The lower link of a lifting arm is a pair of these parts, welded between two cross bosses of 90 mm diameter whose axes are 1,540 apart, and tied to each other by cross plates 60 wide at 750 and 1,200 from the head's axis. A cylinder moves between the pair and reaches 75 either side of the link's middle at their height, the elbow's cheeks stand 92 either side of the link's middle, and a limit valve's plunger touches the lower edge of one part 80 from the head's axis. The link bears up to 38 kN in compression, indoors, and 120 parts are needed a year.

Each part takes 19 kN, in a slot between the cylinder and the cheeks. The cylinder reaches 75 mm from the middle and the cheeks stand at 92, so 17 mm remain. I use 12 of them, from 77 to 89, with 2 mm inside and 3 outside; the bar is 55 high.

In S355 the compression is at most 19,000 / ((55 - 10) × 12) = 35 MPa, across a 10 mm hole; buckling decides. Sideways, a lone bar of this length gives way at about 8 kN. The cross plates cut the longest free length to about 675 mm, where even a pin-ended bar holds 36 kN. Upright, the 55 mm height is ample.

The laser cuts the ends as hollows of 45 mm radius, so each bar fits round its bosses and is welded along the curve, with no fitting by hand. That leaves 1,450 mm along the middle. The hole is 1,250 from the head's axis.

The model, in build123d:

```python
"""Link bar."""

from build123d import *

LINK_LENGTH = 1540
BOSS_D = 90
BAR_H = 55
BAR_T = 12
BAR_HOLE_X = -1250
UP = (Align.CENTER, Align.CENTER, Align.MIN)


def holes(d, *spots):
    """Holes right through, along z."""
    with Locations(*spots):
        Cylinder(d / 2, 2000, mode=Mode.SUBTRACT)


with BuildPart() as bar:
    with Locations((-LINK_LENGTH / 2, 0)):
        Box(LINK_LENGTH, BAR_H, BAR_T, align=UP)
    holes(BOSS_D, (0, 0), (-LINK_LENGTH, 0))
    holes(10, (BAR_HOLE_X, 0))

result = bar.part
```
